When air fails, a spring-loaded cylinder pushes a rod into a hole in a raised robot arm to keep it from falling. The rod needs guiding.

Along the rod's axis, z = 0 is the back of an aluminium plate 15 mm thick, where the cylinder is screwed on. The 10 mm rod passes through the plate. Its tip waits at z = 40 and shoots out to 55. The arm's face lies at z = 45. Its wall is 3 mm thick, with an 11.5 mm hole. A steel rail on the arm slides past, with its edge 10 mm from the rod's axis, from z = 27.5 on.

The arm hangs on the rod with 555 N, across its axis. The cylinder must not feel this. Two per robot, 600 a year.

With only the plate to hold it, the rod would stick out 31.5 mm to the middle of the arm's wall, and bend at 555 × 31.5 / 98 = 178 MPa. A long bush brings the support close. It ends at z = 42, 3 mm from the arm, and the rod's overhang falls to 4.5 mm, or 25 MPa.

Now the bush bends instead, where it leaves the plate: 555 × 31.5 / 305 = 57 MPa. C45 takes that easily, and is a hard enough guide for a rod that moves seldom. The part is turned from bar.

The seat is 16.04 mm, for a press fit in a 16 mm hole. The free part is 15.6 mm, so that it slips through the plate before pressing starts, and passes the rail with 2 mm. The 10.2 mm bore lets the rod run freely. A 19 x 1.9 mm head stops the bush at the right depth, and lies sunk 0.1 mm under the cylinder, which keeps it in. It is blackened.

The part in OpenSCAD (millimetres):

```openscad
// Lock bush. Pressed into the slide plate up to its head. It holds the rod close to the arm, and takes the arm's weight off the cylinder.

$fn = 96;

drive_wall = 15;  // thickness of the aluminium plate
lock_rod = 10;

// guides the rod to 3 mm from the arm
d = 16;
length = 42;
head = 19;
thick = 2;

bore = (lock_rod + 0.2) / 2;
seat = (d + 0.04) / 2;
nose = (d - 0.4) / 2;

rotate_extrude()
    polygon([
        [bore, 0.1], [head / 2, 0.1], [head / 2, thick], [seat, thick],
        [seat, drive_wall], [nose, drive_wall + 1], [nose, length - 0.5],
        [nose - 0.5, length], [bore, length]
    ]);
```
